In a direct-drive camera gimbal, this piece joins a motor's magnet ring, its shaft and the link that it turns. Three per gimbal, 3,000 a year.

Heights are along the shaft, from the top of the motor housing.
- Shaft: 8.00 mm, ending at +16. A ring on the bearing supports the piece at +3.
- Fixed bearing sleeve: 20 mm across, up to +2.
- Magnet ring: 42 mm outside, 39.6 inside, top at −3.5, glued to this piece. The magnets inside it begin at −5.1. Windings, 32.5 mm across, reach −3.7.
- Room: 44 mm across below 0; a fixed 32 mm bore above it.
- Link: seats at +13, centred by the shaft's end, with three M3 screws on a 19 mm circle.
- End stop, for roll and tilt only: a 3 mm dowel at +1 must stand out to 18.5 mm from the axis. It swings in a slot that widens the fixed bore to a 20.6 mm radius, up to +3. The pan hub turns freely and gets no dowel.
- Torque: 0.3 N m at peak, with no play.

Everything here is round and must run true, so I turn it from 6061, then drill and tap it in a jig.

The bore is 7.98 mm, a light press on the shaft, and an M3 grub screw at +8 secures it. Below, a step of 39.56 mm centres the magnet ring, and a 42 mm shoulder sets its height. The web between is 2 mm thick and stays 0.7 mm above the windings.

The bearing sleeve stands inside the hub, so I recess the underside to 21 mm. That leaves 0.5 mm round the sleeve and 1 mm above it. The neck is 30 mm across, 1 mm clear of the fixed bore all round. Between recess and neck a 4.5 mm wall remains, and it grips the stop dowel in a 2.98 mm hole.

The three M3 threads are blind and 7 mm deep. They end 3 mm above the recess, so no screw can reach the bearing.

The model, in FreeCAD:

```python
"""Drive hub."""

import math
import FreeCAD as App
import Part
from FreeCAD import Vector


def polar(r, angle):
    return r * math.cos(math.radians(angle)), r * math.sin(math.radians(angle))


def ring(r, count, first=0):
    return [polar(r, first + 360 * k / count) for k in range(count)]


HUB_FACE, HUB_D, HUB_HOLES, HUB_GRUB = 13, 30, ring(9.5, 3), 8
HUB_RECESS, HUB_THREAD = 21, 7  # the wall round the recess grips the stop dowel
DOWEL_SEAT = 2.98
STOP_ANGLE = 270
STOP_Z = 1
DRIVE_HUB = [(18.3, -5), (19.5, -5), (19.78, -4.7), (19.78, -3.5), (21, -3.5), (21, -1.5), (20.5, -1), (HUB_D / 2, -1), (HUB_D / 2, 12.5), (14.5, HUB_FACE), (4.3, HUB_FACE), (3.99, 12.7), (3.99, 3.3), (4.3, 3),
             (HUB_RECESS / 2, 3), (HUB_RECESS / 2, -3), (18.3, -3)]

profile = Part.makePolygon([Vector(x, 0, z) for x, z in DRIVE_HUB + DRIVE_HUB[:1]])
hub = Part.Face(profile).revolve(Vector(0, 0, 0), Vector(0, 0, 1), 360)

cutters = [Part.makeCylinder(1.5, HUB_THREAD, Vector(x, y, HUB_FACE - HUB_THREAD)) for x, y in HUB_HOLES]
cutters.append(Part.makeCylinder(1.5, HUB_D, Vector(0, 0, HUB_GRUB), Vector(-1, 0, 0)))
cutters.append(Part.makeCylinder(DOWEL_SEAT / 2, HUB_D, Vector(0, 0, STOP_Z), Vector(*polar(1, STOP_ANGLE), 0)))
for cutter in cutters:
    hub = hub.cut(cutter)

result = hub
Part.show(result)
```
